Four push keys for the control panel of an outdoor robot. The part passes the finger's push to switches on a circuit board and keeps water off that board (IP66).

Datum: the board's top face, under the middle of the key row; mm.

- Switches at x ±8.5 and ±25.5, y 0, each worked from 5.5 above the board.
- Board holes for location: 2 across, at x ±29, y 10.2; board 1.6 thick.
- Panel above: four openings, 13.8 square with rounded corners, over the switches. Its surface rises gently from 13.1 over the key at x −25.5 to 15.9 over the one at x 25.5. The keys must stand proud of it.
- Round the row the panel has a downward rim, 2 wide and 72 x 21 outside with R4 corners. It ends 7.4 above the board.
- Screws draw the board toward the panel.
- 60,000 a year.

One silicone moulding can be key, return spring and seal at once, so there is no separate gasket to forget.

It is a box without a floor, 74.8 x 23.8 mm outside, whose walls are 3.4 mm thick and stand on the board. On top, under the panel's rim, runs a bead 1.2 mm high. When the screws pull the board home, wall and bead together are squeezed from 8.6 to 7.4 mm, or 14%. The bead is narrower than the rim, so the pressure stays on one line.

The roof is 1 mm thick, with 2 mm of it free between the outer keys and the walls. That strip flexes when a key goes down. The keys are 13 mm square at the foot and taper by 1 degree a side, leave about 0.5 mm all round in their openings, and as moulded follow the panel's curve 2.4 mm above it. Under each, the roof has a flat recess 6 mm across and 0.3 mm deep, whose face works the switch. It has to start well clear: by height over width (2.2 for the wall, 0.9 for the bead) the wall takes about 0.85 of the 1.2 mm squeeze and the roof sinks with it. A stub moulded to end at the switch, 0.9 mm below the roof, would press on it before any finger does, and could hold it closed; a plain roof would clear it by only 0.05 mm. The recess's face rests 6.7 − 0.85 − 5.5 = 0.35 mm above the switch, and would only just touch it if the wall took the whole squeeze. With the screws home, the keys still stand 2.4 − 0.85 = 1.55 mm proud of the panel.

Two tapered pegs drop into the board's holes, so the soft part can't creep sideways during assembly.

The model, in FreeCAD:

```python
"""Keypad, in the robot's coordinates: the brief's datum lies at (-81, 285, 254.6)."""

import math
import FreeCAD as App
import Part
from FreeCAD import Vector

SIDES = (1, -1)  # right, left
BOARD_T = 1.6  # of the circuit board


def slope(degrees):
    return math.tan(math.radians(degrees))


def outline(oblong, grow=0, z=0):
    """A wire round the oblong (x0, x1, y0, y1, radius), grown all round by grow."""
    x0, x1, y0, y1, r = oblong
    centres = [(x1 - r, y0 + r), (x1 - r, y1 - r), (x0 + r, y1 - r), (x0 + r, y0 + r)]
    arcs = [Part.makeCircle(r + grow, Vector(x, y, z), Vector(0, 0, 1), start, start + 90)
            for (x, y), start in zip(centres, (270, 0, 90, 180))]
    edges = []
    for k, arc in enumerate(arcs):
        edges.append(Part.makeLine(arcs[k - 1].Vertexes[-1].Point, arc.Vertexes[0].Point))
        edges.append(arc)
    return Part.Wire(edges)


def prism(oblong, z0, z1, draft=0, grow=0):
    """The outline at z0, drawn to z1; it narrows on its way by draft degrees, and widens if they are negative."""
    foot = outline(oblong, grow, z0)
    if not draft:
        return Part.Face(foot).extrude(Vector(0, 0, z1 - z0))
    return Part.makeLoft([foot, outline(oblong, grow - abs(z1 - z0) * slope(draft), z1)], True, True)


CROWN_Z = 271.5
CROWN_R = 1500
CONSOLE_X = -81
KEYS_Y = 285
KEYS_X, KEY = [CONSOLE_X + 17 * (k - 1.5) for k in range(4)], 13
KEY_BOARD_Z = 253
KEYPAD_Z, KEYPAD_BEAD = 262, 1.2  # the lower edge of the panel's rim, and the height of the bead that the board's screws press against it
KEY_FRAME = (KEYS_X[0] - 10.5, KEYS_X[-1] + 10.5, KEYS_Y - 10.5, KEYS_Y + 10.5, 4)
KEYPAD_PEGS, KEYPAD_PEG = [(CONSOLE_X + side * 29, KEYS_Y + 10.2) for side in SIDES], 2  # they locate the keypad in holes of the board
KEY_RECESS_D, KEY_RECESS = 6, 0.3  # in the roof under each key: it stays clear of the switch when the squeezed wall lets the roof sink


def crown(x):
    return CROWN_Z - CROWN_R + math.sqrt(CROWN_R ** 2 - x ** 2)


def vault(drop=0):
    """All that lies under the panel's curved surface, lowered by drop."""
    a, b = Vector(-240, -200, crown(240) - drop), Vector(240, -200, crown(240) - drop)
    arc = Part.Arc(a, Vector(0, a.y, CROWN_Z - drop), b).toShape()
    foot = Part.makePolygon([b, Vector(b.x, b.y, 150), Vector(a.x, a.y, 150), a])
    return Part.Face(Part.Wire([arc, *foot.Edges])).extrude(Vector(0, 680, 0))


def key_plan(x):
    return (x - KEY / 2, x + KEY / 2, KEYS_Y - KEY / 2, KEYS_Y + KEY / 2, 3)


board, crest = KEY_BOARD_Z + BOARD_T, KEYPAD_Z + KEYPAD_BEAD
keypad = prism(KEY_FRAME, board, KEYPAD_Z, 0, 1.4)
keypad = keypad.cut(prism(KEY_FRAME, board, KEYPAD_Z - 1, 0, -2))
bead = prism(KEY_FRAME, KEYPAD_Z, crest, 20, -0.1).cut(prism(KEY_FRAME, KEYPAD_Z, crest, -20, -1.9))  # the sealing bead
keypad = keypad.fuse(bead).removeSplitter()
keys = [prism(key_plan(x), KEYPAD_Z, 280, 1).common(vault(-2.4)) for x in KEYS_X]
keypad = keypad.multiFuse(keys).removeSplitter()
for x in KEYS_X:
    keypad = keypad.cut(Part.makeCylinder(KEY_RECESS_D / 2, 1 + KEY_RECESS, Vector(x, KEYS_Y, KEYPAD_Z - 2)))

peg_r, peg_h = (KEYPAD_PEG - 0.2) / 2, board - (KEY_BOARD_Z - 1)
pegs = [Part.makeCone(peg_r, peg_r + peg_h * slope(2), peg_h, Vector(x, y, KEY_BOARD_Z - 1)) for x, y in KEYPAD_PEGS]
keypad = keypad.multiFuse(pegs).removeSplitter()

result = keypad
Part.show(result)
```
